A sliding arm of about 15 kg, pushed by hand, has to stop against the head of an M8 x 12 cap screw. Design the piece that holds this screw in the wall of a square steel tube.

The tube is S235 with a 4 mm wall, a 22 mm hole for your piece and 72 mm of free bore behind it. It is a vacuum reservoir at up to -80 kPa, so neither the piece nor its thread may leak.

Take the tube's outer face as datum. During assembly, before the screw is fitted, a close sleeve slides over this spot and can touch the face, so nothing may stand proud of it. The screw's axis is square to the face, in the middle of the hole. We need 400 a year.

A 4 mm wall gives an M8 screw too little thread, and a through hole would leak. So this is a blind plug, turned from S235 bar and welded into the wall.

It is 21.8 mm in diameter, to drop into the 22 mm hole, and 23 mm long, all of it inward. A 1.5 mm chamfer round the outer end forms the weld groove. The bead lies in it and can be kept flush, so the sleeve passes over.

The thread is 14.5 mm deep for the 12 mm screw. With the drill's point the hole ends about 19.5 mm down, which leaves over 3 mm of solid steel between thread and vacuum. The thread is cut after welding, so heat and spatter can't spoil it.

The part in build123d (millimetres):

```python
"""Stop boss."""

from build123d import *

X, Y, Z = Vector(1, 0, 0), Vector(0, 1, 0), Vector(0, 0, 1)
BASE = (Align.CENTER, Align.CENTER, Align.MIN)
M8 = (8, 1.25, 6.8)
BOSS_SPIGOT = 21.8
STOP_BOSS_L = 23


def facing(origin, way, across=None):
    """A place whose z points along way."""
    return Plane(Vector(origin), x_dir=across or (Y if abs(way.X) > 0.99 else X), z_dir=way).location


def outline(points, plane=Plane.XZ):
    """A closed outline; a third number is the radius of the arc that leads to its point, positive if it turns clockwise."""
    with BuildSketch(plane) as section:
        with BuildLine():
            for start, end in zip(points, [*points[1:], points[0]]):
                if len(end) == 3:
                    RadiusArc(start[:2], end[:2], end[2])
                else:
                    Line(start[:2], end)
        make_face()
    return section.sketch


def hole(at, way, size, depth, tapped=None, blind=False):
    """A drilled hole. size is a diameter or a thread; a thread runs through unless tapped gives its depth."""
    thread = size if isinstance(size, tuple) else None
    return dict(at=Vector(at), way=way, d=thread[2] if thread else size, depth=depth, thread=thread, tapped=thread and (tapped or depth), blind=blind or bool(tapped))


def drill(holes):
    """Cuts holes into the part that is being built."""
    for h in holes:
        with Locations(facing(h["at"], h["way"])):
            Cylinder(h["d"] / 2, h["depth"], align=BASE, mode=Mode.SUBTRACT)
            if h["thread"]:
                Cylinder(h["thread"][0] / 2, h["tapped"], align=BASE, mode=Mode.SUBTRACT)
        if h["blind"]:
            with Locations(facing(h["at"] + h["way"] * h["depth"], h["way"])):
                Cone(h["d"] / 2, 0, 0.3 * h["d"], align=BASE, mode=Mode.SUBTRACT)


STOP_BOSS_OUTLINE = [(0, 0), (BOSS_SPIGOT / 2 - 1.5, 0), (BOSS_SPIGOT / 2, -1.5), (BOSS_SPIGOT / 2, -STOP_BOSS_L), (0, -STOP_BOSS_L)]
STOP_BOSS_HOLES = [hole((0, 0, 0), -Z, M8, 17.5, tapped=14.5)]

with BuildPart() as boss:
    revolve(outline(STOP_BOSS_OUTLINE), Axis.Z)
    drill(STOP_BOSS_HOLES)

result = boss.part
```
